- Outer shell of the middle section of a tunnelling shield, 1,524 mm outside, so that it follows the pipes.
- Datum: its front end. An 80 mm thrust ring begins there. At the rear, a bolting flange's joint face lies 939.5 mm from the datum. Both are 1,441 mm across, with centring nibs to 1,443.6.
- Two anti-roll blades, 60 mm thick, swing out through it by 15°, 60° either side of the top. Their pivots lie 250 mm behind the datum, 600 mm from the axis.
- Closed, a blade's outer edge runs from 45 mm ahead of its pivot to 399 mm behind, 161 mm above it. Its rear end is an arc of 430 mm about the pivot.
- A watertight pocket for each blade is welded to the can's bore. Inside, it is 65 mm wide and runs from 92 mm ahead of the pivot to 436 mm behind.
- Loads: 2.3 MN along the axis, and 3 bar of ground water outside.
- Six a year.

Six shells a year of this size point to plate: a strip of S355, rolled and welded along one seam, with its slots cut only then. Cut in the flat, they would take 506 of the strip's 938 width, and it would kink there in the rolls. The outside and the rings fix the wall at 40. It is 938 long, so the rear flange stands 1.5 proud and the sections meet on its ground face.

The slots need the thought. When a blade opens, its front corner swings from 45 to 85 ahead of the pivot, so the slot starts at 90. At the can's bore, 122 above the pivot, the blade's rear arc reaches back 412; the slot ends at 416. That makes it 506 long. Its sides run toward the axis, 64 apart at the bore, which leaves 2 on each side of the blade.

With both slots taken out, about 181,000 mm² of section remains, so 2.3 MN gives 13 MPa. The slots need no reinforcement for thrust; the blades' pockets, welded behind them, keep water out.

The model, in FreeCAD:

```python
"""Middle can. z runs rearward from its front end, and x points to the top."""

import FreeCAD as App
import Part
from FreeCAD import Vector
from math import cos, degrees, radians, sin

SHELL_R = 762
SHELL_WALL = 40
BORE_R = SHELL_R - SHELL_WALL
MIDDLE_CAN = (1550, 2488)
WING_CLOCKS = (-60, 60)
WING_STATION = 1800
WING_SLOT = (-90, 416)
WING_BOX_W = 65


def polar(radius, angle, z):
    return Vector(radius * cos(radians(angle)), radius * sin(radians(angle)), z)


def span(stations):
    return stations[1] - stations[0]


WING_SLOT_ANGLE = degrees((WING_BOX_W + 1) / (SHELL_R - SHELL_WALL / 2))

start, end = (WING_STATION - MIDDLE_CAN[0] + x for x in WING_SLOT)
part = Part.makeCylinder(SHELL_R, span(MIDDLE_CAN)).cut(Part.makeCylinder(BORE_R, span(MIDDLE_CAN)))
for clock in WING_CLOCKS:
    apex = Vector(0, 0, start)
    wedge = [apex, *(polar(SHELL_R + 10, clock + way * WING_SLOT_ANGLE / 2, start) for way in (-1, 1)), apex]
    part = part.cut(Part.Face(Part.makePolygon(wedge)).extrude(Vector(0, 0, end - start)))

result = part
Part.show(result)
```
